This is the lowest cover of a lobby robot and the lower half of its floating bumper. When it touches something it must shift 8 mm in any direction without rubbing on the running gear. Heights are from the floor, positions from the base's centre.

Above it sits a ring, 548 × 570 mm with round corners, whose lower edge is at 106; the two must look like one surface. The ring floats with the band, on six cleats bonded inside the band's rim. Four rubber mounts at (±195, ±105) end at 25 and take M6 screws. Drive wheels, 140 × 45, stand at x ±200 with axles at 70, and travel 10 mm up and down; screw heads stand 1.5 mm out of their inner faces. Castor wheels sweep 44 mm round (±165, ±175). At the back, dock pins enter at x ±38 and three infrared receivers look out at x 0 and ±15, all at 86.

Keep 15 mm clear of the floor. Indoor use, frequent knocks, 200 a year.

A tub this size at 200 a year suits vacuum forming: 3 mm ABS walls from 5 mm sheet, formed floor up, then routed, drilled and painted. The draw stretches 0.28 m² of sheet to 0.39 m², so 3 mm sheet would average only 2.1 mm; 5 mm sheet averages 3.6, thicker on the floor and thinner down the sides. The tool sets the inside, so a thicker floor grows downward, to 20 mm at the lowest. The sides taper 8°, which releases the tool, and the lower edge is rounded to 42 mm.

The floor lies at 22 to 25 mm, so the mounts stand directly on it and the screws come from below.

The openings follow from the 8 mm stroke. A tyre 45 wide needs 61, but the screw heads on the wheel's inner face reach 24 from its middle, and 32 with the stroke: just half of a 64 mm well. They would touch its edge at full stroke, so the well is 67 wide, which leaves 1.5 mm. With the wheel dropped 10 mm, its chord at the floor's height is 121 mm, plus 16 makes 137; the well is 140 long. A castor needs 2 × (44.4 + 8) = 105; its hole is 106.

The back has two 25 mm ports for the dock's pins and three of 12 mm for the receivers. The rim stops at 105, leaving an even 1 mm line under the ring.

The part in CadQuery (millimetres):

```python
"""Bumper band. Floor up, as it is formed: z = 0 is the rim, 105 above the ground, and z runs down from there. The back is at +y."""

import math
import cadquery as cq


def four(x, y):
    return [(sx * x, sy * y) for sx in (1, -1) for sy in (1, -1)]


def pairs(*points):
    return [(s * x, y) for x, y in points for s in (1, -1)]


WALL = 3
CLEAR = {3: 3.4, 4: 4.5, 5: 5.5, 6: 6.6}  # ISO 273 medium
BASE = (274, -285, 285, 150, 1000)
BAND_Z, BAND_TOP, BAND_TAPER, BAND_EDGE = 22, 105, 8, 42
CASTORS = four(165, 175)
CASTOR_WELL = 106
MOUNTS = four(195, 105)
WHEEL_WELL = (67, 140, 10)
DOCK_Z = 86
CONTACT_X = (-38, 38)
CONTACT_D = 16
RECEIVER_X = (-15, 0, 15)
RECEIVER_D = 10
TRACK = 400


def plan(half, front, back, corner, crown):
    """The base's outline: four sides crowned with one radius, and round corners."""
    y, deep = (front + back) / 2, (back - front) / 2
    a, b = cq.Vector(half - crown, 0), cq.Vector(0, deep - crown)
    ab = b - a
    c = (a + b) * 0.5 + cq.Vector(-ab.y, ab.x).normalized() * math.sqrt((crown - corner) ** 2 - ab.Length ** 2 / 4)
    p, q = c + (c - a).normalized() * corner, c + (c - b).normalized() * corner
    m = c + (p + q - c * 2).normalized() * corner

    def at(v, sx, sy):
        return (v.x * sx, y + v.y * sy)

    return (
        cq.Workplane("XY")
        .moveTo(*at(p, 1, -1))
        .threePointArc((half, y), at(p, 1, 1))
        .threePointArc(at(m, 1, 1), at(q, 1, 1))
        .threePointArc((0, back), at(q, -1, 1))
        .threePointArc(at(m, -1, 1), at(p, -1, 1))
        .threePointArc((-half, y), at(p, -1, -1))
        .threePointArc(at(m, -1, -1), at(q, -1, -1))
        .threePointArc((0, front), at(q, 1, -1))
        .threePointArc(at(m, 1, -1), at(p, 1, -1))
        .close()
    )


def inset(by):
    half, front, back, corner, crown = BASE
    return plan(half - by, front + by, back - by, corner - by, crown - by)


def tub(height, taper, edge, wall=0):
    """A drafted tub on the base's outline, mouth down; with wall, the room inside it."""
    return (
        inset(wall / math.cos(math.radians(taper)))
        .extrude(height - wall, taper=taper)
        .faces(">Z")
        .edges()
        .fillet(edge - wall)
    )


DOCK_PORTS = [(x, CONTACT_D + 9) for x in CONTACT_X] + [(x, RECEIVER_D + 2) for x in RECEIVER_X]

outer, room = (tub(BAND_TOP - BAND_Z, BAND_TAPER, BAND_EDGE, wall) for wall in (0, WALL))
band = outer.cut(room)

# underside
underside = cq.Workplane("XY", origin=(0, 0, BAND_TOP - BAND_Z))
length, width, radius = WHEEL_WELL
wheel_wells = (
    underside.pushPoints(pairs((TRACK / 2, 0)))
    .rect(length, width)
    .extrude(-4 * WALL)
    .edges("|Z")
    .fillet(radius)
)
band = band.cut(wheel_wells)
for points, d in ((CASTORS, CASTOR_WELL), (MOUNTS, CLEAR[6])):
    band = band.cut(underside.pushPoints(points).circle(d / 2).extrude(-4 * WALL))

# ports for the dock
for x, d in DOCK_PORTS:
    port = cq.Workplane("XZ").center(x, BAND_TOP - DOCK_Z).circle(d / 2).extrude(-2 * BASE[2])
    band = band.cut(port)

result = band
```
